When a battery box is opened, children must not reach the switch, fuse and solder joints at its right end. This part shuts them off; it also clamps the switch and keeps the lead's strain relief in place. It stays on when cells are changed.

Datum: the box's centre; z = 0 lies 0.05 mm below its underside.
- Bay: from the contacts at x = 26.95 to the end wall's inner face at x = 37.95, and y = ±22.95. The case's wall behind the contacts, from x = 27 to 28.1, comes down into it as far as z = 3.6.
- Door below: top at z = 2.05. A screw boss, 6.8 mm across, rises from it at (34.3, 3.4). Over it the case's boss for the same screw, 5.4 mm across, ends at z = 7.05; it stays when the door is off.
- Switch ears: underside z = 13.05, holes at (31.5, -18.5) and (31.5, -3.5).
- A third boss of the case ends at z = 13.55, at (31.5, 19.5). All three places have pilots for 1.7 × 12 mm tapping screws.
- Strain relief: 4 mm neck at y = -15, z = 6.5, in a notch of the 2 mm end wall, open downward, which widens from 4 mm at the neck to 4.9 mm at the rim.

Make 20,000 a year.

Three jobs in one bay suggest a plate with posts, moulded in ABS. Plate and posts come from the core and the screws' seats from the cavity, so the tool needs no slides.

The plate is 1.2 mm thick and lies at z = 2.25, 0.2 mm above the door. It is 10.65 mm wide, clear of the contacts, and is cut out round the door's screw boss. With the door off this hole, 7.2 mm across, is open, but the case's boss above it leaves gaps of less than 4 mm, too narrow for a child's finger.

Three hollow posts reach up from it. Two end on the switch's ears at z = 13.05, so the screws that hold the cover clamp the switch too; the third ends on its own boss at 13.55. The heads sit inside the posts at z = 5.2. From there a 12 mm screw gets about 3.6 mm of thread in the case, and no head stands in the door's way.

At the lead a tongue 4 mm wide stands in the notch up to z = 4.5, the underside of the strain relief's neck, which then cannot slide out.

The part in build123d (millimetres):

```python
"""Wiring cover. It shuts switch, fuse and wires off from the cells' bay, and holds the lead's strain relief in its notch. Two of its posts clamp the switch's ears"""

from build123d import *

X, Y, Z = Vector(1, 0, 0), Vector(0, 1, 0), Vector(0, 0, 1)
SIDES = (-1, 1)
DRAFT = 0.6
CELL = 10
MODULE = 2 * CELL
GAP = 0.05  # the box's outer faces lie this far inside its nominal 80 x 50 x 20
EDGE_R = 0.5
MID = CELL / 2
SMALL_CLEAR = 2
SMALL_SINK = 3.5
BOX_SINK = 4.6
ROOM = 0.2
BOX_L = 80 - 2 * GAP
BOX_WALL = 2
PLATE_PLAY = 0.15
BOX_TOP = MODULE - GAP
PLATE_TOP = GAP + BOX_WALL
INNER_T = 1.1
BATTERY_W = 50 - 2 * GAP
AA_L = 50.3
AA_X = -1.6
STRIP_T = 0.2
CLIP_GAP = 1.8
STAND_OFF = 1.4
CONTACT_XS = [AA_X + s * (AA_L / 2 + STAND_OFF) for s in SIDES]
DOOR_SCREWS = [(s * 34.3, s * 3.4) for s in SIDES]
COVER_T, COVER_Z, COVER_SEAT, COVER_POST = 1.2, PLATE_TOP + ROOM, 5.2, 4
SWITCH_AT = Vector(31.5, -11)
RECESS = (8, 20, 1.4)
RECESS_FLOOR = 1.2
SWITCH_EARS = (19.5, 0.5)
SWITCH_HOLES = 15
SWITCH_BOSS_H = 3.8
RECESS_UNDER = BOX_TOP - RECESS[2] - RECESS_FLOOR
SWITCH_TOP = RECESS_UNDER - SWITCH_BOSS_H
SWITCH_SCREWS = [SWITCH_AT + Y * side * SWITCH_HOLES / 2 for side in SIDES]
COVER_SCREWS = [*SWITCH_SCREWS, Vector(SWITCH_AT.X, 19.5)]
GROMMET_Y = -15
GROMMET_Z = 6.5
GROMMET_NECK = 4


def facing(origin, x_dir, z_dir):
    return Plane(origin, x_dir=x_dir, z_dir=z_dir)


def level(z):
    return Plane.XY.offset(z)


start, edge, top = CONTACT_XS[1] + CLIP_GAP + STRIP_T + ROOM, BOX_L / 2 - BOX_WALL - PLATE_PLAY, COVER_Z + COVER_T
with BuildPart() as cover:
    with BuildSketch(level(COVER_Z)):
        with Locations(((start + edge) / 2, 0)):
            RectangleRounded(edge - start, BATTERY_W - 2 * (BOX_WALL + PLATE_PLAY), EDGE_R)
        with Locations(DOOR_SCREWS[1]):
            Circle(BOX_SINK / 2 + INNER_T + ROOM, mode=Mode.SUBTRACT)
            Rectangle(MID, BOX_SINK, align=(Align.MIN, Align.CENTER), mode=Mode.SUBTRACT)
        with Locations((edge, GROMMET_Y)):
            Rectangle(2 * BOX_WALL, GROMMET_NECK)
    extrude(amount=COVER_T)
    with Locations((edge + BOX_WALL, GROMMET_Y, GAP)):  # the tongue in the notch
        Box(BOX_WALL - 2 * PLATE_PLAY, GROMMET_NECK, GROMMET_Z - GROMMET_NECK / 2 - GAP, align=(Align.MAX, Align.CENTER, Align.MIN))
    for at in COVER_SCREWS:
        reach = SWITCH_TOP - SWITCH_EARS[1] if at in SWITCH_SCREWS else SWITCH_TOP
        for diameter, end in ((SMALL_SINK + 2 * INNER_T, COVER_SEAT + COVER_T), (COVER_POST + ROOM, reach)):
            with BuildSketch(level(top)):
                with Locations(at):
                    Circle(diameter / 2)
            extrude(amount=end - top, taper=DRAFT)
        with Locations(facing(at + Z * COVER_Z, X, -Z)):
            Hole(SMALL_SINK / 2, COVER_SEAT - COVER_Z)
        with BuildSketch(level(COVER_SEAT)):
            with Locations(at):
                Circle(SMALL_CLEAR / 2 + GAP)
        extrude(amount=reach - COVER_SEAT, taper=DRAFT, mode=Mode.SUBTRACT)

result = cover.part
```
